Please design the shaft for a miniature outrunner running at up to 50,000 rpm. All positions in mm from the motor's mounting face, positive toward the propeller, which is called up here.

- Two ball bearings with 1.5 bore: −0.6 to 1.4, and 6.9 to 8.9.
- A brass washer, 0.2 thick and 2.3 across with a 1.55 bore, outside each bearing.
- Behind the lower washer, a DIN 6799 clip of size 1.2, 0.3 thick, fitted from the side.
- The rotor's aluminium cap, with a reamed 2.0 hole from 9.4 to 11.4, chamfered 0.1 at its lower edge. It must sit square.
- The propeller, centred by a 1.49 blind bore from 11.4 to 15.0.
- Below the motor, a recess 2.1 deep for the shaft's end.

The propeller's 1.8 N thrust pushes the rotor toward the mounting face and has to reach the upper bearing. Torque goes from cap to propeller by screws, not through the shaft. The rotor should have barely any end play. Quantity: 16,000 a year.

Stainless 420 can be hardened for the bearing seats and resists rust, though not in salt water. The shaft is turned from rod, hardened, then ground so that journal, cap seat and propeller end are in line.

It runs from −1.8 to 14.8 mm. That stops 0.3 mm short of the recess's end and 0.2 mm short of the propeller's bore.

The key feature is a collar, 2.8 mm across and 0.3 mm thick, from 9.1 to 9.4 mm. The cap is pressed against its upper face, which squares it. Its lower face rests on the washer and passes the thrust to the bearing.

A grinding wheel can't leave a sharp corner where the journal meets the collar. A corner radius of 0.1 mm would hold the washer 0.03 mm off the collar and take most of the end play. So the shaft has an undercut there, 1.4 mm in diameter from 8.9 to 9.1 mm, turned before grinding. The wheel stops within it, past the end of the bearing and clear of the collar. Above the collar, the chamfer in the cap's hole clears such a radius.

Above the collar a seat of 2.02 mm, 1.9 mm long, is a press fit in the reamed hole. The rest is 1.5 mm in diameter.

The clip's groove has a 1.2 mm root and is 0.4 mm wide. Its outer edge is at −1.15 mm, which leaves 0.05 mm of end play. The clip carries no thrust.

The part in FreeCAD (millimetres):

```python
"""Motor shaft. Its collar squares the cap and sets the end play."""

import FreeCAD as App
import Part
from FreeCAD import Vector

EDGE = 0.1
LEAD_IN = 0.3
PILOT_H = 0.6
TUBE_END = 8.9
SHAFT_D = 1.5
BEARING_Z = -PILOT_H
SHIM_T = 0.2
GROOVE_D = 1.2
GROOVE_W = 0.4
CLIP_T = 0.3
END_PLAY = 0.05
UNDERCUT_D = 1.4  # under the upper washer: the grinding wheel's corner ends here, clear of the collar
SHAFT_START, SHAFT_END, SHAFT_EDGE = -1.8, 14.8, 0.15
COLLAR_D, COLLAR_T, SHAFT_SEAT_L = 2.8, 0.3, 1.9  # the cap is pressed onto the seat as far as the collar
SHAFT_PRESS = 0.02
CAP_HOLE = 2.0
SHAFT_SEAT_D = CAP_HOLE + SHAFT_PRESS
COLLAR_Z, GROOVE_Z = TUBE_END + SHIM_T, BEARING_Z - SHIM_T - CLIP_T - END_PLAY
CAP_FLOOR = COLLAR_Z + COLLAR_T


def turned(profile):
    """A solid of revolution about z from its (radius, z) corners."""
    points = [Vector(x, 0, z) for x, z in profile]
    face = Part.Face(Part.makePolygon(points + points[:1]))
    return face.revolve(Vector(0, 0, 0), Vector(0, 0, 1), 360)


r, root, seat, edge, seat_end = SHAFT_D / 2, GROOVE_D / 2, SHAFT_SEAT_D / 2, SHAFT_EDGE, CAP_FLOOR + SHAFT_SEAT_L

result = turned([(0, SHAFT_START), (r - edge, SHAFT_START), (r, SHAFT_START + edge), (r, GROOVE_Z), (root, GROOVE_Z), (root, GROOVE_Z + GROOVE_W), (r, GROOVE_Z + GROOVE_W),
               (r, TUBE_END), (UNDERCUT_D / 2, TUBE_END), (UNDERCUT_D / 2, COLLAR_Z), (COLLAR_D / 2, COLLAR_Z), (COLLAR_D / 2, CAP_FLOOR), (seat, CAP_FLOOR), (seat, seat_end - LEAD_IN), (seat - EDGE, seat_end),
               (r, seat_end), (r, SHAFT_END - edge), (r - edge, SHAFT_END), (0, SHAFT_END)])
Part.show(result)
```
